It closes the gear room of a 40 x 20 mm servo and holds the servo by its ears. With the output axis as x = 0 and the ears' underside as z = 0, the case is centred on x = -10 and meets the part below at z = -4, where a 1 mm high deck enters. Four 2 mm tapping screws at 35.6 x 15.6 mm reach up to z = 1, and four M3 ear screws stand at 49.5 x 10 mm. Inside are a 10 x 3 mm bearing from z = 9.8, loaded with up to 230 N, and 2 mm gear pins at x = -11 and -20 with tips at z = 12.2 and 11.6. A 17.2 mm output gear ends at z = 6.6; its 2.5 mm stop pin, 5.8 mm off the axis and up to z = 9.4, must halt at ±95° from +x under 1.47 N·m. A horn turns above z = 14.6. Yearly need: 40,000, for dry rooms.

Seats, stops and ears in one piece call for moulding, and glass-filled nylon gives them stiffness. Everything draws along the output axis, so a two-plate mould parted under the ears is enough, with 0.6° of draft.

The side walls are about 1 mm thick, which leaves the output gear 0.3 mm at its tips. The bearing is pressed from below into a 9.96 mm seat. A relief above it keeps the roof off the inner ring. At 230 N the seat sees 230 / (10 × 3) = 8 MPa.

Two lugs stop the pin. It arrives with 1,470 / 5.8 = 253 N, and a line contact would dent plastic, so each lug is hollowed to the pin's radius. It bears on about 4 mm², at 63 MPa.

The holes for the gear pins open in 0.5 mm cones, which gather both tips as the cover goes on blind. The ears are 3 mm thick with a rib along the middle, and their screw holes open outward through 1.6 mm slots.

CAD program (build123d, mm):

```python
"""Top cover."""

import math
from build123d import *

STOP_ANGLE = 95
M3_HOLE = 3.2
CASE_L, CASE_W, CASE_R, SHAFT_OFFSET = 40, 20, 1.5, 10
CASE_X = -SHAFT_OFFSET
FRONT_X, REAR_X = CASE_X + CASE_L / 2, CASE_X - CASE_L / 2
UPPER_SEAM_Z = -4
ROOF_Z = 13
ROOF = [(REAR_X, 9.5), (-3, ROOF_Z), (2.5, ROOF_Z), (FRONT_X, 9.8)]
ROOF_BLEND_R = 12
SEAM_CHAMFER = 0.2
PLATEAU_FOOT, PLATEAU_TOP, PLATEAU_R, PLATEAU_BLEND_R = (-28.4, 18.2), (-26.4, 17.6), 1, 0.4  # rear end, width
CONE_Z, CONE_FOOT_D, CONE_TOP_Z, CONE_TOP_D = 9.8, 18.6, 13.8, 12
EAR_L, EAR_W, EAR_T, EAR_R = 54.5, 18.5, 3, 2
EAR_PITCH = (49.5, 10)
EAR_SLOT = 1.6  # opens each ear's M3 hole, and leaves the screw's head a seat of 10 mm2
RIB_L, RIB_T, RIB_ROOT_Z, RIB_TIP_Z = 53, 1.4, 5.5, 3.4
LABEL_X, LABEL_L, LABEL_W, LABEL_T, LABEL_R = -20, 11, 16, 0.2, 0.5
LABEL_GAP, LABEL_FRONT_GAP = 0.2, 1.3  # to the rim of its recess
DRAFT = 0.6
EDGE, LEAD_IN = 0.2, 0.3  # broken edges, and the chamfers that start a fit
COVER_WALL = 1
FLOOR_T = 1.3
ROOM_R = 0.5
SLIP = 0.05
CASE_SCREW_PITCH, POST_R = (35.6, 15.6), 2
CASE_PILOT = 1.75
CASE_PILOT_TOP_Z = 2.5
SEAT_WALL, SEAT_RELIEF, SHAFT_HOLE = 1.2, 0.2, 6.4
PIN_BOSS_D, PIN_CONE = 4.4, 0.5  # the cones gather the pins' tips as the cover goes on
LUG_T, LUG_Y, LUG_GAP, BRACE_T = 3.6, 5.1, 0.2, 0.8
MODULES = (0.3, 0.3, 0.3, 0.5)  # from the motor to the output
PINION_TEETH, WHEEL_TEETH = (9, 11, 13, 11), (51, 49, 47, 33)
WHEEL_W, PINION_L = (1, 1.6, 2, 5.2), (2.4, 3.9, 6.1, 8.1)
SHAFT_Z, OUTPUT_Z = (-3.8, -2.7, 3.7, 9.4), 1.4  # the pinions' ends, the third compound gear upside down; the output's teeth
END_PLAY, OUTPUT_PLAY, PIN_PLAY = 0.1, 0.2, 0.2  # along the axes
PIN_D = 2
MIDDLE_PIN_Z, MIDDLE_PIN_L, TOWER_PIN_Z, TOWER_PIN_L = -5.6, 17.8, -0.2, 11.8
STOP_PIN_D = 2.5
STOP_PIN_R = 5.8
CENTRES = [m * (wheel + pinion) / 2 for m, wheel, pinion in zip(MODULES, WHEEL_TEETH, PINION_TEETH)]
MIDDLE_X = -CENTRES[3]
MOTOR_X = MIDDLE_X - CENTRES[0]
GEAR_PINS = [  # place, foot, length, and the faces of its bosses on the deck and in the cover
    (MIDDLE_X, MIDDLE_PIN_Z, MIDDLE_PIN_L, SHAFT_Z[1] - END_PLAY, SHAFT_Z[3] + END_PLAY),
    (MOTOR_X, TOWER_PIN_Z, TOWER_PIN_L, SHAFT_Z[2] - END_PLAY, SHAFT_Z[2] + PINION_L[2] + END_PLAY)]
UPPER_BEARING, UPPER_BEARING_Z = (6, 10, 3, 7.2, 8.8), 9.8  # MR106ZZ
CASE_PRESS = 0.04
HORN_Z = 19
UP = (Align.CENTER, Align.CENTER, Align.MIN)


def level(z):
    return Plane.XY.offset(z)


def polar(radius, degrees):
    return radius * math.cos(math.radians(degrees)), radius * math.sin(math.radians(degrees))


def grid(pitch, x=0, y=0):
    return [(x + i * pitch[0] / 2, y + k * pitch[1] / 2) for i in (-1, 1) for k in (-1, 1)]


def pair(pitch, x=0):
    return [(x, -pitch / 2), (x, pitch / 2)]


CASE_SCREWS = grid(CASE_SCREW_PITCH, CASE_X)


def seat(d, depth, lead_in=LEAD_IN):
    """The room of a blind hole, with its chamfered mouth on z = 0."""
    with BuildPart() as hole:
        Cylinder(d / 2, depth, align=UP)
        Cone(d / 2 + lead_in, d / 2, lead_in, align=UP)
    return hole.part


def case_outline(inset=0):
    with BuildSketch() as outline:
        with Locations((CASE_X, 0)):
            RectangleRounded(CASE_L - 2 * inset, CASE_W - 2 * inset, CASE_R - inset)
    return outline.sketch


def corners(radius):
    """The case's four corners, as far as a radius round each case screw."""
    with BuildSketch() as outline:
        with Locations(*grid([pitch + 2 * radius for pitch in CASE_SCREW_PITCH], CASE_X)):
            RectangleRounded(4 * radius, 4 * radius, radius)
    return outline.sketch


def room_outline(inset, post_r):
    """The room inside the walls, between the four screw posts."""
    with BuildSketch() as outline:
        with Locations((CASE_X, 0)):
            Rectangle(CASE_L - 2 * inset, CASE_W - 2 * inset)
        add(corners(post_r), mode=Mode.SUBTRACT)
        fillet([v for v in outline.vertices() if abs(v.Y) > CASE_W / 2 - inset - 0.01 or abs(v.X - CASE_X) > CASE_L / 2 - inset - 0.01], ROOM_R)
    return outline.sketch


def drafted(outline, z0, z1, *insets):
    """A case or room outline drawn from z0 to z1, narrowing by the draft."""
    lean = abs(z1 - z0) * math.tan(math.radians(DRAFT))
    return Solid.make_loft([(level(z) * outline(*[inset + more for inset in insets])).wire() for z, more in ((z0, 0), (z1, lean))], ruled=True)


def core_pin(d, z0, z1):
    """A moulded hole that is d across at z0, and narrows by the draft toward z1."""
    lean = abs(z1 - z0) * math.tan(math.radians(DRAFT))
    return Solid.make_cone(d / 2, d / 2 - lean, abs(z1 - z0), Plane((0, 0, z0), z_dir=(0, 0, z1 - z0)))


def over_roof(drop=0):
    """All that lies over the top cover's sloping shoulders."""
    with BuildPart() as air:
        with BuildSketch(Plane.XZ) as side:
            with BuildLine():
                Polyline(*[(x, z - drop) for x, z in ROOF], (FRONT_X, HORN_Z), (REAR_X, HORN_Z), close=True)
            make_face()
            fillet([v for v in side.vertices() if REAR_X + 1 < v.X < FRONT_X - 1], ROOF_BLEND_R)
        extrude(amount=CASE_W, both=True)
    return air.part


def plateau(inset=0):
    """The raised field over the gears, which bears the label."""
    with BuildPart() as field:
        for (x, width), z in ((PLATEAU_FOOT, ROOF[0][1]), (PLATEAU_TOP, ROOF_Z)):
            with BuildSketch(level(z - inset)):
                with Locations(((x + inset) / 2, 0)):
                    RectangleRounded(-x - inset, width - 2 * inset, PLATEAU_R)
        loft(ruled=True)
    return field.part


def stop_lugs():
    """Two lugs stop the output gear. Each is hollowed to the pin, which bears on 4 mm2."""
    stop_x, stop_y = polar(STOP_PIN_R, STOP_ANGLE)
    lug_z = OUTPUT_Z + WHEEL_W[3] + OUTPUT_PLAY + LUG_GAP
    with BuildPart() as lugs:
        with BuildSketch(level(lug_z)):
            with Locations(*pair(LUG_Y + CASE_W / 2, stop_x - EDGE - LUG_T / 2)):
                Rectangle(LUG_T, CASE_W / 2 - LUG_Y)
        extrude(amount=ROOF_Z - lug_z, taper=-DRAFT)
        with Locations(*pair(2 * stop_y, stop_x)):
            add(core_pin(STOP_PIN_D + SLIP, lug_z, ROOF_Z), mode=Mode.SUBTRACT)
    return lugs.part


bore, seat_d, width, _, relief_d = UPPER_BEARING
brace_z = GEAR_PINS[1][-1]
with BuildPart() as room:
    add(drafted(room_outline, UPPER_SEAM_Z, ROOF_Z, COVER_WALL, POST_R))
    add(over_roof(FLOOR_T) - plateau(FLOOR_T), mode=Mode.SUBTRACT)
    # Bearing seat, pin bosses and the middle boss's brace
    with Locations((0, 0, UPPER_BEARING_Z)):
        Cylinder(seat_d / 2 + SEAT_WALL, width, align=UP, mode=Mode.SUBTRACT)
    with Locations(*[(x, 0, boss_z) for x, *_, boss_z in GEAR_PINS]):
        Cylinder(PIN_BOSS_D / 2, width, align=UP, mode=Mode.SUBTRACT)
    with BuildSketch(level(brace_z)):
        with Locations((MIDDLE_X, 0)):
            Rectangle(BRACE_T, CASE_W)
    extrude(amount=ROOF_Z - brace_z, taper=-DRAFT, mode=Mode.SUBTRACT)
    add(stop_lugs(), mode=Mode.SUBTRACT)
with BuildPart() as cover:
    # Gear housing
    add(drafted(case_outline, 0, CONE_TOP_Z, 0))
    add(over_roof(), mode=Mode.SUBTRACT)
    add(drafted(case_outline, 0, UPPER_SEAM_Z, 0))
    chamfer(cover.edges().group_by(Axis.Z)[0], SEAM_CHAMFER)
    field = plateau()
    add(field.fillet(PLATEAU_BLEND_R, field.edges().group_by(Axis.Z)[-1]))
    with Locations((0, 0, CONE_Z)):
        Cone(CONE_FOOT_D / 2, CONE_TOP_D / 2, CONE_TOP_Z - CONE_Z, align=UP)
    with BuildSketch(level(ROOF_Z)):
        with Locations((LABEL_X + (LABEL_FRONT_GAP - LABEL_GAP) / 2, 0)):
            RectangleRounded(LABEL_L + LABEL_GAP + LABEL_FRONT_GAP, LABEL_W + 2 * LABEL_GAP, LABEL_R + LABEL_GAP)
    extrude(amount=-LABEL_T, mode=Mode.SUBTRACT)
    # Ears with their keyholes, and ribs
    with BuildSketch():
        with Locations((CASE_X, 0)):
            RectangleRounded(EAR_L, EAR_W, EAR_R)
        with Locations(*grid(EAR_PITCH, CASE_X)):
            Circle(M3_HOLE / 2, mode=Mode.SUBTRACT)
        with Locations(*grid((EAR_L, EAR_PITCH[1]), CASE_X)):
            Rectangle(M3_HOLE, EAR_SLOT, mode=Mode.SUBTRACT)
    extrude(amount=EAR_T)
    with BuildSketch(Plane.XZ.shift_origin((CASE_X, 0, 0))):
        with BuildLine():
            Polyline((0, 0), (RIB_L / 2, 0), (RIB_L / 2, RIB_TIP_Z), (CASE_L / 2 - COVER_WALL / 2, RIB_ROOT_Z), (0, RIB_ROOT_Z))
            mirror(about=Plane.YZ)
        make_face()
    extrude(amount=RIB_T / 2, both=True)
    # Inside
    add(room.part, mode=Mode.SUBTRACT)
    with Locations((0, 0, UPPER_BEARING_Z)):
        add(seat(seat_d - CASE_PRESS, width), mode=Mode.SUBTRACT)
        for d, depth in ((relief_d, width + SEAT_RELIEF), (SHAFT_HOLE, bore)):
            Cylinder(d / 2, depth, align=UP, mode=Mode.SUBTRACT)
    for x, z, length, _, boss_z in GEAR_PINS:
        with Locations((x, 0, boss_z)):
            add(seat(PIN_D, z + length + PIN_PLAY - boss_z, PIN_CONE), mode=Mode.SUBTRACT)
    with Locations(*CASE_SCREWS):
        add(core_pin(CASE_PILOT, UPPER_SEAM_Z, CASE_PILOT_TOP_Z), mode=Mode.SUBTRACT)

result = cover.part
```
